Layers of a circuit board are stacked over four pins on a table, and the pins decide how well they line up. Each pin slides along a straight way to suit the panel, then is locked by the operator from above. Heights are from the table's face.

- Layers have slots for a 5 mm pin; the stack is up to 10 mm high.
- The way is a 6 mm slot in the table, starting at the floor of a recess 6 mm deep. The pin may have at most 0.05 mm of play in it.
- Strips fill the recess and leave a gap 10.2 mm wide for the pin.
- An M5 square nut, held from turning, lies below the slot with its top at −10.5 mm. The table's underside is at −15 mm, and nothing may stand out of it.
- Another table passes 21 mm above. For bonding, a plate comes down on the stack; its grooves over the pins are 8 mm wide and 13.5 mm deep.
- A sudden stop pushes one pin sideways with 90 N. Glass-filled layers rub on it daily.
- 160 a year.

Glass fibre wears soft steel, and 0.05 mm of play calls for grinding. So the pin is turned from 420 stainless, hardened through, and ground on pin and shank in one chucking, which keeps the two concentric.

The pin is 5 mm across and full size up to 11 mm, past the top of a 10 mm stack. A taper to 13 mm leads the layers on, well under the table that passes at 21 mm. In the pressing plate's grooves it has 0.5 mm to spare, even with no stack under the plate.

A 9.8 mm collar sits on the recess floor, and below it a 5.97 mm shank runs in the 6 mm way with 0.03 mm of play. The collar's top is 1 mm below the table's face, so the 0.8 mm root radius never lifts the lowest layer. At the root, 90 N on a 6 mm lever gives 540 / 12.3 = 44 MPa.

A grinding wheel can't cut a sharp corner between shank and collar. The radius that it leaves would ride on the edge of the way, where there is only 0.015 mm of room a side, and hold the collar off the recess floor. So the shank has an undercut 0.5 mm wide and 0.2 mm deep right below the collar. That leaves 2 mm of ground shank in the way, and at 5.57 mm the undercut is still thicker than the 3.8 mm neck above the thread.

A 2 mm hexagon socket in the tip lets the operator draw collar and nut together from above. The M5 end stops at −14.8 mm.

The part in CadQuery (millimetres):

```python
"""Registration pin. Its ground shank runs in the table's way and its root lies below the table's face. A key in its tip draws collar and nut onto the table."""

import math

import cadquery as cq

TABLE = 15
STRIP = 6
PIN_D = 5
PIN_HEIGHT = 13
PIN_TAPER = 2
PIN_ROOT = 0.8
PIN_COLLAR = 9.8
PIN_SINK = 1
PIN_SHANK = (6, 2.5)
PIN_PLAY = 0.03
PIN_UNDERCUT = (0.5, 0.2)  # width and depth; it frees the grinding wheel's edge below the collar
PIN_KEY, PIN_SOCKET, PIN_PILOT = 2, 2.5, 3.5

SHANK_END, PIN_END = -STRIP - PIN_SHANK[1], 0.2 - TABLE
UNDERCUT_D, UNDERCUT_END = PIN_SHANK[0] - PIN_PLAY - 2 * PIN_UNDERCUT[1], -STRIP - PIN_UNDERCUT[0]
PIN_PROFILE = [(0, PIN_HEIGHT), (PIN_D - 1.4, PIN_HEIGHT), (PIN_D, PIN_HEIGHT - PIN_TAPER), (PIN_D, -PIN_SINK), (PIN_COLLAR, -PIN_SINK), (PIN_COLLAR, -STRIP),
               (UNDERCUT_D, -STRIP), (UNDERCUT_D, UNDERCUT_END), (PIN_SHANK[0] - PIN_PLAY, UNDERCUT_END), (PIN_SHANK[0] - PIN_PLAY, SHANK_END), (3.8, SHANK_END), (3.8, SHANK_END - 1.5), (5, SHANK_END - 2.1), (5, PIN_END + 0.6), (3.8, PIN_END), (0, PIN_END)]

pin = (
    cq.Workplane("XZ")
    .polyline([(d / 2, z) for d, z in PIN_PROFILE])
    .close()
    .revolve(360, (0, 0), (0, 1))
    .edges("%CIRCLE")
    .filter(lambda e: abs(e.Center().z + PIN_SINK) < 0.01 and abs(e.radius() - PIN_D / 2) < 0.01)
    .fillet(PIN_ROOT)
)
pin = pin.faces(">Z").workplane().hole(PIN_KEY, PIN_PILOT)

socket = (
    cq.Workplane("XY", origin=(0, 0, PIN_HEIGHT))
    .polygon(6, (PIN_KEY + 0.04) / math.cos(math.pi / 6))
    .extrude(-PIN_SOCKET)
)
pin = pin.cut(socket)

result = pin
```
